Design the visible front of a 19-inch, 1U patch panel. x from mid-width, y behind the front face, z above the underside, mm.

- Outline 482.6 × 43.7; M6 rack screws at 465.1 × 31.75; the body behind the ears passes a 450 opening.
- Three groups of eight jacks show through it, flush with the face. Each group is 129.4 wide, z 11.6 to 27.8, centred at x 0 and ±136.5.
- It covers a steel tray: wall at y 1.5, floor underside at z 1.5, upper flange up to z 41.6. At each end of that flange, at y 9.5, a staked head stands 0.4 higher.
- It is joined to the tray's floor at y 12, x 0 and ±48.6 from each group's centre, by 3.2 blind rivets with 120 degree heads, 6 across. Other units sit close above and below.
- It must be earthed through the tray.
- Load: 150 N down at mid-width, ears held, shared with the tray.
- Dry cabinets; 20,000 a year.

The piece has to look clean, conduct to the tray and help it resist bending. Galvanised DX51D, 1.5 thick, does this with black powder on top. It is pierced, countersunk and blanked in one die and folded on a brake.

Two flanges, 16 deep above and 20 below, make a channel that is much stiffer than a flat plate. The lower one reaches past the rivets. Their countersinks keep the heads flush and stay unpainted, which earths the panel.

Each window is 130.4 × 17, leaving 0.5 at the sides and 0.4 above and below the jacks for paint and position errors. Between windows 6.1 of steel remains. These bars are the weak spot under the 150 N and are to be tested.

Reliefs 3.8 deep separate the ears from the bends, which take 3.0. The upper flange is notched over the middle of the tray's staked heads, whose ends pass 0.2 below it.

The model, in CadQuery:

```python
"""Front panel. The front face is y = 0 and y runs forward, so all that lies behind the face has a negative y."""

import cadquery as cq

T, BEND_R = 1.5, 1.5
PANEL_W, PANEL_H, EAR_R = 482.6, 43.7, 3.5  # IEC 60297, 19 inch, 1U
RACK_X, RACK_Z = 465.1, 31.75  # IEC 60297 hole centres
PANEL_SLOT = (11.5, 7)
BODY_W = 442
RELIEF_W = 3.2
PANEL_RELIEF = 3.8
RELIEF_R = 0.6
TOP_FLANGE, LOW_FLANGE = 16, 20
KEY_Y = -9.5
KEY_NOTCH = (2.5, 3.6)
DECK_Z = 10
RIVET_HOLE = 3.4
RIVET_HEAD = 6
RIVET_CONE = 120
RIVET_Y, RIVET_PITCH = -12, 48.6  # three under each board, between its jacks
BOARD_T = 1.6
BOARD_PITCH = 136.5
PORT_PITCH = 16.2
JACK_W = 16
JACK_H = 16.2
RACK_HOLES = [(i * RACK_X / 2, (PANEL_H + j * RACK_Z) / 2) for i in (-1, 1) for j in (-1, 1)]
BOARD_Z = DECK_Z + BOARD_T
BOARD_XS = [i * BOARD_PITCH for i in (-1, 0, 1)]
WINDOW = (7 * PORT_PITCH + JACK_W + 1, JACK_H + 0.8)
RIVETS = [(b + i * RIVET_PITCH, RIVET_Y) for b in BOARD_XS for i in (-1, 0, 1)]


def mirrored(half):
    """An outline from its right half."""
    return half + [(-x, z) for x, z in reversed(half)]


def ear(root, relief):
    """The right ear from its lower relief to its upper one, as (x, z)."""
    inner, outer = BODY_W / 2 + RELIEF_W, PANEL_W / 2
    return [(root, relief), (inner, relief), (inner, 0), (outer, 0), (outer, PANEL_H),
            (inner, PANEL_H), (inner, PANEL_H - relief), (root, PANEL_H - relief)]


tangent = T + BEND_R


def at_relief(edge):
    """Whether an edge of the plate is a corner of a relief, not of an ear or a bend line."""
    c = edge.Center()
    from_bend_line = abs(abs(c.z - PANEL_H / 2) - (PANEL_H / 2 - tangent))
    return abs(c.x) < PANEL_W / 2 - EAR_R and from_bend_line > 0.1


# bent body with its two flanges
body = (
    cq.Workplane("YZ", origin=(-BODY_W / 2, 0, 0))
    .polyline([
        (-LOW_FLANGE, 0), (0, 0), (0, PANEL_H), (-TOP_FLANGE, PANEL_H),
        (-TOP_FLANGE, PANEL_H - T), (-T, PANEL_H - T), (-T, T), (-LOW_FLANGE, T),
    ])
    .close()
    .extrude(BODY_W)
    .edges("|X").edges(">>Y[-2]").fillet(BEND_R)
    .edges("|X").edges(">Y").fillet(tangent)
)

# flat front with the rack ears
plate = (
    cq.Workplane("XZ")
    .polyline(mirrored([(BODY_W / 2, tangent), *ear(BODY_W / 2, PANEL_RELIEF), (BODY_W / 2, PANEL_H - tangent)]))
    .close()
    .extrude(T)
    .edges("|Y").filter(at_relief).fillet(RELIEF_R)
    .edges("|Y").edges("<X or >X").fillet(EAR_R)
)

# openings
slots = cq.Workplane("XZ").pushPoints(RACK_HOLES).slot2D(*PANEL_SLOT).extrude(T)
windows = (
    cq.Workplane("XZ")
    .pushPoints([(x, BOARD_Z + JACK_H / 2) for x in BOARD_XS])
    .rect(*WINDOW)
    .extrude(T)
)
notches = (
    cq.Workplane("XY", origin=(0, KEY_Y, PANEL_H))
    .pushPoints([(-BODY_W / 2, 0), (BODY_W / 2, 0)])
    .box(2 * KEY_NOTCH[0], KEY_NOTCH[1], 2 * T)
)

panel = body.union(plate).cut(slots).cut(windows).cut(notches)

# rivet holes, countersunk from below
underside = cq.Workplane(cq.Plane(origin=(0, 0, 0), xDir=(-1, 0, 0), normal=(0, 0, -1)))
result = (
    panel.copyWorkplane(underside)
    .pushPoints(RIVETS)
    .cskHole(RIVET_HOLE, RIVET_HEAD, RIVET_CONE, depth=T)
)
```
